- Inner wall of a breaker's spring mechanism, 2,000 a year; places are (forward of the poles, above the base).
- Frame sheet: floor 3, roof 437 high; front lip x 305.5; back x 146, sloping below z 223.5 to (93,65). It has slots for 30 x 6 tenons at x 125, 270 and z 260, 400. Welding moves it 0.5.
- Bushes of 39 (165,122) and 14 (285,198); 10 mm axles (168,209), (290,130), (178,261), (180,300); 5 mm spring posts (281,245), (237,131).
- An 8 mm pin, 20 from (285,198), must stop at 95 and 112.5 degrees from forward, with blows up to 1.9 kN.
- Passing: 47 mm bearing (236,263); 56 mm motor from the front (257,66); reamers to 14 (260,147), (274,360), (286,282), (232,183), (228,206); 25 mm grommets (188,396), (205,22); 6 mm rods (168,396), (225,22).
- M3 screws: coil (248,159), (248,181), cable tie (205,54).
- Counter bar (296,296) and damper bar (133,72) butt on it.

Shafts that run through several walls need seats in line, yet welding moves the frame by half a millimetre. So I laser-cut this wall from 6 mm S235, place it by four tenons, and finish the shafts' and axles' seats in the welded frame: 39 mm bored, 14 and 10 mm reamed. Five holes of 16 mm let long reamers through to the walls beyond.

The swinging pin needs no separate stop: the ends of its slot meet it at both angles. The blow's 1.9 kN is an estimate still to be tested.

The bearing passes a 52.5 mm hole with 2.75 mm all round. A 62 mm notch, open to the front, lets the motor slide in with 3 mm round it. The coil's holes are 4.5 mm for M3 screws, so the coil can be shifted by 0.75 mm each way.

A window of 64 x 38 mm near the foot saves weight and lets the welding torch in.

The model, in FreeCAD:

```python
"""Closing partition."""

import math
import FreeCAD as App
import Part
from FreeCAD import Vector


def polar(radius, angle, centre=(0, 0)):
    return (centre[0] + radius * math.cos(math.radians(angle)), centre[1] + radius * math.sin(math.radians(angle)))


def heading(a, b):
    return math.degrees(math.atan2(b[1] - a[1], b[0] - a[0]))


def off(origin, step, angle=0):
    """The place a step away from origin, with the step turned by angle."""
    return polar(math.hypot(*step), heading((0, 0), step) + angle, origin)


def knee(a, from_a, b, from_b, side):
    """The place at given distances from a and b: left (1) or right (-1) of the line from a to b."""
    span = math.dist(a, b)
    return polar(from_a, heading(a, b) + side * math.degrees(math.acos((from_a**2 + span**2 - from_b**2) / (2 * from_a * span))), a)


SETTING_HOLE = 4.5  # round an M3 screw: the coil is set by 0.75 each way
HEIGHT = 440
SHEET = 3
SLOPE_X = 91
BACK_X = 143
FRONT_X = 308.5
SHELF_Z, KNEE_Z = 68, 224
CORNER_CUT = 5
WALL, WALL_FRONT = 6, 302  # partitions
REAMER_WAY = 16
TENON_L = 30
TENON_H = 2.5
FLOOR_TENONS = (125, 270)
BACK_TENONS = (260, 400)
WALL_WINDOW, WALL_WINDOW_AT = (64, 38), (146, 35)  # lightens each partition, and lets the torch at its foot
FLOOR_WINDOW_R = 10
FLAG_Z = 360
CRANK_Z = 161
GAP, WIPE = 11, 3.5
STROKE = GAP + WIPE
MAIN = (165, 122)
MAIN_JOURNAL_D = 35
PIN_D = 10
PIVOT, ROD_PIN, LEVER_ARM = (74, 31), (0, 24), 91
CRANK_R, CRANK_ANGLE, POLE_LINK = 28, -30, 64
CRANK_PIN = polar(CRANK_R, CRANK_ANGLE, MAIN)
LEVER_PIN = knee(PIVOT, LEVER_ARM, CRANK_PIN, POLE_LINK, -1)
ROD_ARM = math.dist(PIVOT, ROD_PIN)
LEVER_SWING = math.degrees(math.asin((ROD_PIN[1] + STROKE - PIVOT[1]) / ROD_ARM) - math.asin((ROD_PIN[1] - PIVOT[1]) / ROD_ARM))
SWING = CRANK_ANGLE - heading(MAIN, knee(MAIN, CRANK_R, polar(LEVER_ARM, heading(PIVOT, LEVER_PIN) - LEVER_SWING, PIVOT), POLE_LINK, 1))
ARM_R = 50
ARM_ANGLE = 22
CAM = (236, 263)
BACKSTOP_D = 52
BACKSTOP_HOLE = BACKSTOP_D + 0.5
ROCKER = (168, 209)
ARM_CLOSED = polar(ARM_R, ARM_ANGLE - SWING, MAIN)
KNOCK_OUT = polar(58, 182, CAM)  # one of the 10 mm axles
MODULE = 1.5
WORM_D = 22
WORM_TEETH = 32
WORM_CENTRES = (WORM_D + MODULE * WORM_TEETH) / 2
GEAR_TEETH = 54
MOTOR_TEETH = 26
MOTOR = (0, -MODULE * (GEAR_TEETH + MOTOR_TEETH) / 2)
CHAIN_CENTRES = 138.6
CHAIN_ANGLE = math.degrees(math.asin((CRANK_Z - WORM_CENTRES - CAM[1]) / CHAIN_CENTRES))
GEARBOX = polar(CHAIN_CENTRES, CHAIN_ANGLE, CAM)
MOTOR_NOTCH = 62
HALF_SHAFT, CLOSING_SHAFT = (260, 147), (285, 198)
RELEASE_D = 12
CLOSING_TURN = 17.5
HOLD_R = 36
HOLD_ROLLER = knee(CLOSING_SHAFT, math.sqrt(math.dist(CAM, CLOSING_SHAFT) ** 2 - HOLD_R**2), CAM, HOLD_R, 1)  # charged
PROP_ANGLE = heading(CLOSING_SHAFT, HOLD_ROLLER)
LATCH_TILT = ARM_ANGLE - SWING
LATCH = off(ARM_CLOSED, (-8, 80), LATCH_TILT)
LATCH_STOP = polar(24, 100, LATCH)
TRIP_ROCKER = (286, 282)
POST_D = 5
RETURN_SPAN = 40
CLOSING_POST = polar(25, PROP_ANGLE, CLOSING_SHAFT)
STOP_PIN_D = 8
CLOSING_STOP = polar(20, 95, CLOSING_SHAFT)
CLOSING_HOOK = polar(RETURN_SPAN, PROP_ANGLE - 90, CLOSING_POST)
YOKE_L = 52
PUSH_OUT = 8
COIL_SCREWS = [(2, -11), (2, 11)]
COIL_TOE_R = 5
CLOSING_COIL = (CLOSING_SHAFT[0] - COIL_TOE_R - 0.1 - PUSH_OUT - YOKE_L / 2, 170)
DOG_PIVOT = (290, 130)
DOG_POST = polar(35, 130, DOG_PIVOT)
DOG_HOOK = polar(RETURN_SPAN, heading(DOG_PIVOT, DOG_POST) + 90, DOG_POST)
FLAG_SHAFT = (274, FLAG_Z)
CHARGE_PIVOT = (180, 300)
UPPER_WAY, LOWER_WAY, WIRE_HOLE_D = (188, 396), (205, 22), 25
UPPER_LACING, LOWER_LACING, LACING_D = off(UPPER_WAY, (-20, 0)), off(LOWER_WAY, (20, 0)), 6
TIE_POINTS = [(LOWER_WAY[0], 54)]
SADDLE_M = 3
BUSH_SEAT = {12: 14, 35: 39}


def outline(radius, *centres):
    """A face of straight lines and arcs, led anticlockwise round the centres at one radius."""
    ways = [heading(a, b) - 90 for a, b in zip(centres, centres[1:] + centres[:1])]
    edges = []
    for k, centre in enumerate(centres):
        turn = (ways[k] - ways[k - 1]) % 360
        arc = [Vector(*polar(radius, ways[k - 1] + share * turn, centre)) for share in (0, 0.5, 1)]
        edges.append(Part.Arc(*arc).toShape())
        next_centre = centres[(k + 1) % len(centres)]
        edges.append(Part.LineSegment(arc[2], Vector(*polar(radius, ways[k], next_centre))).toShape())
    return Part.Face(Part.Wire(edges))


def stop_slot(pivot, pin, swing, diameter):
    """The slot in which a pin swings about pivot, and whose ends stop it."""
    reach, start = math.dist(pivot, pin), heading(pivot, pin)
    first, last = sorted((start, start + swing))
    corner = diameter / 2 - 0.5
    return outline(corner, *[off(pivot, (reach + out, along), angle)
                             for out, along, angle in ((-1, -0.5, first), (1, -0.5, first),
                                                       (1.5, 0, (first + last) / 2), (1, 0.5, last), (-1, 0.5, last))])


SLOPE_ANGLE = heading((SLOPE_X, SHELF_Z), (BACK_X, KNEE_Z))
INNER_BREAK = (SLOPE_X + SHEET * math.tan(math.radians(SLOPE_ANGLE / 2)), SHELF_Z - SHEET)
INNER_KNEE = (BACK_X + SHEET, KNEE_Z - SHEET * math.tan(math.radians(45 - SLOPE_ANGLE / 2)))
INNER_BACK = [(BACK_X + SHEET + CORNER_CUT, HEIGHT - SHEET), (BACK_X + SHEET, HEIGHT - SHEET - CORNER_CUT), INNER_KNEE, INNER_BREAK]
TRIP_AXLES, CENTRE_AXLES, CHARGING_AXLES = [LATCH, LATCH_STOP, TRIP_ROCKER], [ROCKER, DOG_PIVOT], [KNOCK_OUT, CHARGE_PIVOT]
TRIP_SEATS = [HALF_SHAFT, FLAG_SHAFT, *TRIP_AXLES]


def partition(bores, *openings):
    """A wall between two bays, with its (diameter, places) holes and further openings."""
    corners = [(INNER_BREAK[0], SHEET), (WALL_FRONT, SHEET), (WALL_FRONT, HEIGHT - SHEET - CORNER_CUT),
               (WALL_FRONT - CORNER_CUT, HEIGHT - SHEET), *INNER_BACK]
    points = [Vector(*corner) for corner in corners]
    wall = Part.Face(Part.makePolygon(points + points[:1])).extrude(Vector(0, 0, WALL))

    tenons = [Part.makeBox(TENON_L, 2 * TENON_H, WALL, Vector(x - TENON_L / 2, SHEET - TENON_H, 0)) for x in FLOOR_TENONS]
    tenons += [Part.makeBox(2 * TENON_H, TENON_L, WALL, Vector(BACK_X + SHEET - TENON_H, z - TENON_L / 2, 0)) for z in BACK_TENONS]
    wall = wall.fuse(tenons).removeSplitter()

    holes = [Part.makeCylinder(diameter / 2, WALL, Vector(*place)) for diameter, places in bores for place in places]
    across, up = (size / 2 - FLOOR_WINDOW_R for size in WALL_WINDOW)
    window = outline(FLOOR_WINDOW_R, *[off(WALL_WINDOW_AT, step)
                                       for step in ((-across, -up), (across, -up), (across, up), (-across, up))])
    holes += [opening.extrude(Vector(0, 0, WALL)) for opening in (window, *openings)]
    return wall.cut(holes).removeSplitter()


WIRE_HOLES = (WIRE_HOLE_D, [UPPER_WAY, LOWER_WAY])
CENTRE_BAY_HOLES = [WIRE_HOLES, (LACING_D + 1, [UPPER_LACING, LOWER_LACING]), (BUSH_SEAT[MAIN_JOURNAL_D], [MAIN]),
                    (BUSH_SEAT[RELEASE_D], [CLOSING_SHAFT]), (PIN_D, CENTRE_AXLES), (SADDLE_M, TIE_POINTS)]

motor = off(GEARBOX, MOTOR)

result = partition([*CENTRE_BAY_HOLES, (BACKSTOP_HOLE, [CAM]), (REAMER_WAY, TRIP_SEATS), (PIN_D, CHARGING_AXLES),
                    (POST_D, [CLOSING_HOOK, DOG_HOOK]), (SETTING_HOLE, [off(CLOSING_COIL, screw) for screw in COIL_SCREWS])],
                   stop_slot(CLOSING_SHAFT, CLOSING_STOP, CLOSING_TURN, STOP_PIN_D),
                   outline(MOTOR_NOTCH / 2, motor, (FRONT_X, motor[1])))
Part.show(result)
```
